- Job: carry the downstream bearing of a small water turbine and pass its thrust to the pipe body.
- Datum: the joint with the upstream sleeve, distances downstream.
- Body bore 46 mm; light press, removable.
- Upstream sleeve: 42.6 mm inside, chamfered to 43.4 at the joint, with three slots at 120°, 5.3 mm wide at the joint, 3 mm at the bottom and 2.3 deep. They must line up this piece's arms with the vanes upstream.
- Shaft: 1 mm journal from 1 to 5, 2 mm thick before that. Its end pushes on a 1.2 mm ceramic ball with its face at 5.2.
- Rotor hub and blades end at -3.
- A 1.5 mm wire ring, 46 mm mean diameter, lies from 17 to 18.5. Both sleeves together grow 0.3 mm more than the body when hot, and must not jam on it.
- Thrust under 1 N, continuous; 820 rpm; water to 70 °C.
- 5,000 needed yearly.

Continuous thrust goes into the ceramic ball, pressed into the floor of a blind cup, so plastic never rubs on the shaft's end. The cup's 1.2 mm hole guides the journal, and its 3 mm mouth clears the thicker shaft.

The piece is injection moulded in acetal, drawn along the axis with 0.75° of draft. Three spokes, 6 mm long and tapering from 2 to 1.2 mm toward the flow, join a 6.5 mm boss with a rounded tail to the sleeve. Three ribs on a 46.3 mm circle, between the spokes, press in the bore; the rest of the sleeve, 45.8 mm at most, is clear.

Tapered lugs, 5 to 3 mm wide and 2 long, enter the slots with 0.3 mm of play. At the rear edge a 0.6 mm chamfer faces the wire ring. It leaves 0.5 mm of axial play, more than the 0.3 of growth, and beyond that wedges the ring outward into its groove.

CAD program (CadQuery, mm):

```python
"""Rear support.

z = 0 is the parting plane, 6.5 mm downstream of the joint, and z points upstream.
JOINT_Z, BACK_Z, ROTOR_Z and REAR_Z (the parting plane) are counted from the middle of the pipe body, also upstream.
"""

import math
import cadquery as cq

LENGTH = 75
MOUTH_D = 44
SEAT_D = 46
JOINT_Z = -13
BACK_Z = -30
ROTOR_Z = -2
SHAFT_L = 32
REAR_Z = -19.5
THROAT_D = 42
SLEEVE_D = 45.8
DRAFT = 0.75
GATE_FLAT = 0.3
PRESS, RIB_R, RIB_L, RIB_LEAD = 0.3, 0.8, 8, 2  # ribs between the vanes, where the sleeve gives, are a light press in the seat
VANES = 3
SPOKE_L = 6
VANE_T, VANE_EDGE = 2, 1.2
BOSS_D = 6.5
BOSS_GAP = 21
TAIL_L = 3
CUP_D, CUP_LEAD, END_PLAY = 1.2, 0.3, 0.4
CUP_MOUTH_D, CUP_MOUTH_L = 3, 2.4  # clears the shaft behind its journal
CUP_DEPTH = (SHAFT_L + END_PLAY - BOSS_GAP) / 2
BALL_D, BALL_SEAT_D = 1.2, 1.1  # pressed into each cup's floor, it takes the thrust of the shaft's flat end
BALL_Z = -CUP_DEPTH - BALL_D / 2
KEY_W = 5
KEY_TIP = 3
KEY_L = 2
HOOP = 0.6  # a chamfer that wedges the retaining ring into its groove, after 0.5 of play for tolerance and heat


def tan(degrees):
    return math.tan(math.radians(degrees))


def bore(z):
    """A support's inner radius, drafted from its parting plane."""
    return THROAT_D / 2 + abs(z) * tan(DRAFT), z


def skin(z, under=0):
    """A support's outer radius, drafted from its parting plane."""
    return SLEEVE_D / 2 - under - abs(z) * tan(DRAFT), z


def turned(points):
    """A section of (radius, z) points, turned about the Z axis."""
    return cq.Workplane("XZ").polyline(points).close().revolve(360, (0, 0, 0), (0, 1, 0))


def star(root, tip, height, reach):
    """Tapered arms from the axis, thin edge upstream: the vanes, or the keys in line with them."""
    arm = (
        cq.Workplane("YZ")
        .polyline([(-root / 2, 0), (root / 2, 0), (tip / 2, height), (-tip / 2, height)])
        .close()
        .extrude(reach)
    )
    arms = arm
    for i in range(1, VANES):
        arms = arms.union(arm.rotate((0, 0, 0), (0, 0, 1), i * 360 / VANES))
    return arms


def sleeve(wall):
    """A support's wall, turned from its section, with the ribs that hold it and the flat for its gate."""
    end = RIB_L / 2 + RIB_LEAD
    rib = turned([(0, -end), (RIB_R / 2, -end), (RIB_R, -RIB_L / 2), (RIB_R, RIB_L / 2), (RIB_R / 2, end), (0, end)])
    ribs = (
        cq.Workplane("XY")
        .polarArray((SEAT_D + PRESS) / 2 - RIB_R, 180 / VANES, 360, VANES)
        .eachpoint(rib.val())
    )
    flat = (
        cq.Workplane("XZ")
        .polyline([skin(z, GATE_FLAT) for z in (LENGTH / 2, 0, -LENGTH / 2)] + [(SEAT_D, 0)])
        .close()
        .extrude(SEAT_D / 2, both=True)
    )
    return turned(wall).union(ribs).cut(flat)


def boss(face, tip):
    """A streamlined bearing boss from its flat face to its round tip."""
    return (
        cq.Workplane("XZ")
        .moveTo(0, face)
        .lineTo(BOSS_D / 2 - abs(face) * tan(2 * DRAFT), face)
        .lineTo(BOSS_D / 2, 0)
        .bezier([(0.45 * BOSS_D, tip), (0, tip)], includeCurrent=True)
        .close()
        .revolve(360, (0, 0, 0), (0, 1, 0))
    )


def cup():
    """The hollow of a bearing, from the boss's face at z = 0 downward; its ball lies in a cone of 90 degrees."""
    apex = BALL_Z - BALL_D / math.sqrt(2)
    return turned([
        (0, 0), (0, apex), (BALL_SEAT_D / 2, apex + BALL_SEAT_D / 2), (BALL_SEAT_D / 2, -CUP_DEPTH - CUP_LEAD), (CUP_D / 2, -CUP_DEPTH),
        (CUP_D / 2, -CUP_MOUTH_L - CUP_LEAD), (CUP_MOUTH_D / 2 - CUP_LEAD, CUP_LEAD - CUP_MOUTH_L), (CUP_MOUTH_D / 2, 0),
    ])


REAR_CUP = ROTOR_Z - BOSS_GAP / 2 - REAR_Z

front, back = JOINT_Z - REAR_Z, BACK_Z - REAR_Z
wall = [
    bore(back), (skin(back)[0] - HOOP, back), skin(back + HOOP), skin(0),
    skin(front + KEY_L), bore(front + KEY_L), bore(0),
]
between_keys = (
    cq.Workplane("XY")
    .circle(SEAT_D / 2)
    .extrude(KEY_L)
    .cut(star(KEY_W, KEY_TIP, KEY_L, SEAT_D))
)
support = (
    sleeve(wall)
    .cut(between_keys.translate((0, 0, front)))
    .union(star(VANE_T, VANE_EDGE, SPOKE_L, MOUTH_D / 2))
    .union(boss(REAR_CUP, -TAIL_L))
    .cut(cup().translate((0, 0, REAR_CUP)))
)

result = support
```
